First gear of the drive in a radio-controlled toy: it sits on the motor's shaft and turns a nylon wheel 2.8 times slower.

The wheel has 28 teeth, module 0.5, 20° pressure angle, a profile shift of -0.4 and a centre distance of 9.55 mm. The shaft is 2 mm across, knurled, and free over 7.9 mm from its end to the motor's nose. Counted from the shaft's end, the wheel's teeth lie between 0.2 and 3.2 mm. A fixed stop in the housing stands 0.8 mm beyond the shaft's end.

The motor idles at 14,800 rpm, reverses often, and gives about 4 mN m at its current limit. The housing is greased but not sealed, and gets warm. We use 120,000 a year.

A ratio of 2.8 against 28 teeth means 10 teeth. That few would be undercut at 20°, so I shift the profile by +0.4, which all but removes the undercut and balances the wheel's -0.4.

Acetal runs well against nylon and hardly swells, so damp does not loosen the press fit; time and warmth do relax it. The bore is 1.95 mm on a 2 mm knurled shaft, with a 0.2 mm lead-in at both ends, so either end can go on first. The motor's 4 mN m is 4 N at the shaft's surface. The fresh press grips with about 150 N there (33 MPa on 23 mm², at a friction of 0.2), and if only a quarter of that is left, 37 N still holds. Between the bore and the tooth roots 1.1 mm of wall remains to hold the press.

The pinion is 4 mm long and ends flush with the shaft, so it overlaps the wheel's 3 mm face at both sides. If it ever creeps outward, the housing's stop catches it after 0.8 mm, with most of its length still on the shaft. It is moulded with a pin gate on its end face, away from the teeth.

The model, in CadQuery:

```python
"""Pinion. The shaft's end is at z = 6.5, and the motor lies toward +z."""

import math
import cadquery as cq

PIN_D = 2
SIDES = (-1, 1)
MODULE = 0.5
SHIFT = 0.4
STAGES = ((10, 28), (10, 28), (12, 34))
PINION_X = (6.5, 10.5)


def polar(radius, degrees):
    return radius * math.cos(math.radians(degrees)), radius * math.sin(math.radians(degrees))


def tip_radius(teeth, shift):
    """Pinions are topped."""
    return MODULE * (teeth / 2 + 1 + shift - 0.05)


def gear(teeth, shift, start, end):
    """Involute teeth of 20 degrees. On the y axis a pinion has a tooth."""
    pitch, pressure = MODULE * teeth / 2, math.radians(20)
    base, root, tip = pitch * math.cos(pressure), pitch - MODULE * (1.25 - shift), tip_radius(teeth, shift)
    thickness = MODULE * (math.pi / 2 + 2 * shift * math.tan(pressure))

    def half_angle(r):
        roll = math.acos(min(base / r, 1))
        return math.degrees(thickness / (2 * pitch) + math.tan(pressure) - pressure - math.tan(roll) + roll)

    radii = [base + (tip - base) * f for f in (0, 0.1, 0.35, 0.65, 1)]
    outline = cq.Workplane("XY", origin=(0, 0, start)).moveTo(*polar(base, 90 - half_angle(base)))
    for k in range(teeth):
        at = 90 + 360 * k / teeth
        flanks = [[polar(r, at + side * half_angle(r)) for r in radii] for side in SIDES]
        after = at + 360 / teeth - half_angle(base)
        outline = (
            outline.spline(flanks[0][1:], includeCurrent=True)
            .lineTo(*flanks[1][-1])
            .spline(flanks[1][-2::-1], includeCurrent=True)
            .lineTo(*polar(root, at + half_angle(base) + 15 / teeth))
            .lineTo(*polar(root, after - 15 / teeth))
            .lineTo(*polar(base, after))
        )
    return outline.close().extrude(end - start)


def eased_bore(diameter, start, end, lead=0.3):
    r = diameter / 2
    return (
        cq.Workplane("XZ")
        .polyline([(0, start), (r + lead, start), (r, start + lead), (r, end - lead), (r + lead, end), (0, end)])
        .close()
        .revolve(360, (0, 0, 0), (0, 1, 0))
    )


pinion = gear(STAGES[0][0], SHIFT, *PINION_X).cut(eased_bore(PIN_D - 0.05, *PINION_X, 0.2))

result = pinion
```
